- The turning neck of a camera head: it holds the head on its bearing, over a fixed base. Datum: the neck's underside, z up, 1 mm above the base's flat flange.
- Head: its underside is at z = 18, with a 62 mm bore through a 9.53 mm wall.
- Gearmotor: stands on the inside of that wall, with a pilot 36.95 across that dips 2 mm below its seat. Its four M5 threads are at ±28 × ±28 mm.
- Bearing: 25 × 52 × 20.6 on a fixed spindle, its lower face at z = 4.6; the outer ring turns with the head.
- A V-ring for a 95 mm shaft, 9 high, turns with the neck and wipes the flange, which is 112 across.
- Load: a head of about 10 kg, centred some 140 above, at 2 g; 10 N m of drive torque.
- Rain and dust. 40 a year.

Everything here must share one axis: bearing, head, motor and seal. That makes it a turned part, from a 6061-T6 billet.

The bearing sits in an N7 bore, drawn at 51.98 mm. The bore may measure 51.961 to 51.991 mm and the turning outer ring 51.987 to 52 mm, so at 20 °C the fit is anything from 0.004 mm loose to 0.039 mm tight. Heat loosens it further: the aluminium bore outgrows the steel ring by 0.0006 mm a degree, so even a ring gripped by 0.02 mm comes loose at 53 °C, and would creep if the fit alone held it. So the bearing is fitted with medium-strength retaining compound. At 60 °C the loosest pair is 0.028 mm apart, which the compound fills, and a worn bearing can still be pressed out. A shoulder holds it at the top and a circlip in a 55 mm groove below. Above the shoulder, a short 36.98 mm bore takes the motor's pilot, so motor and bearing line up by themselves.

Outside, a 61.96 mm spigot centres the head. It ends 0.2 mm below the wall's inner face, so the motor seats on the wall and not on the sleeve. The 100 mm flange carries the head's tipping moment, 10 × 9.81 × 2 × 0.14 = 27 N m. Below it the V-ring has its 95 mm seat.

Four 5.5 mm holes let long M5 screws clamp sleeve, wall and motor at once. Their heads sink into counterbores, clear of the base.

Left bare, the joint between flange and head would let rain creep into the head. So at assembly the flange's top face gets an unbroken bead of silicone sealant, outside the screw holes, where it is 7.6 mm wide. The screws are tightened while the bead is wet, so that flange and head still meet metal to metal.

The model, in OpenSCAD:

```openscad
// Pan sleeve. At assembly its bearing is set in retaining compound, and its flange is sealed to the head with silicone.

$fn = 180;
eps = 0.01;

CLEAR_5 = 5.5;  // clearance hole for M5, ISO 273 medium

// bearing 3205 in an N7 seat, over a circlip DIN 472, 52 x 2
PAN_RING_D = 52;
PAN_SEAT = 51.98;
PAN_RING_W = 20.6;
PAN_RING_Z = 4.6;
PAN_CLIP_D = 55;

V_RING_SEAT = 95;
V_RING_H = 9;
RING_D = 37;
RING_SEAT = 36.98;
NECK = 18;
BLOCK_WALL = 9.53;
WORM_BOLTS = 28;

CLIP_W = 2;
SLEEVE_D = 62;
SLEEVE_L = NECK + BLOCK_WALL;
PAN_RING_TOP = PAN_RING_Z + PAN_RING_W;

// Outline of (radius, z): up the outside, then down the bore
PAN_SLEEVE = [
    [V_RING_SEAT / 2 - 0.8, 0],
    [V_RING_SEAT / 2, 0.8],
    [V_RING_SEAT / 2, V_RING_H - 1],
    [50, V_RING_H - 1],
    [50, NECK],
    [SLEEVE_D / 2 - 0.02, NECK],
    [SLEEVE_D / 2 - 0.02, SLEEVE_L - 1],
    [SLEEVE_D / 2 - 0.8, SLEEVE_L - 0.2],

    [RING_D / 2 + 0.3, SLEEVE_L - 0.2],
    [RING_SEAT / 2, SLEEVE_L - 0.5],
    [RING_SEAT / 2, PAN_RING_TOP],
    [PAN_SEAT / 2, PAN_RING_TOP],
    [PAN_SEAT / 2, 0.5],
    [PAN_RING_D / 2 + 0.5, 0]
];
PAN_GROOVE = [PAN_RING_Z - CLIP_W - 0.15, PAN_RING_Z];

module square_of(half) {
    for (x = [-half, half], y = [-half, half])
        translate([x, y, 0]) children();
}

difference() {
    rotate_extrude() polygon(PAN_SLEEVE);

    // circlip groove
    translate([0, 0, PAN_GROOVE[0]])
        cylinder(d = PAN_CLIP_D, h = PAN_GROOVE[1] - PAN_GROOVE[0]);

    // flange bolts, heads sunk from below
    square_of(WORM_BOLTS) {
        translate([0, 0, -eps]) cylinder(d = CLEAR_5, h = NECK + 2 * eps);
        translate([0, 0, -eps]) cylinder(d = 10, h = 5.5 + eps);
    }
}
```
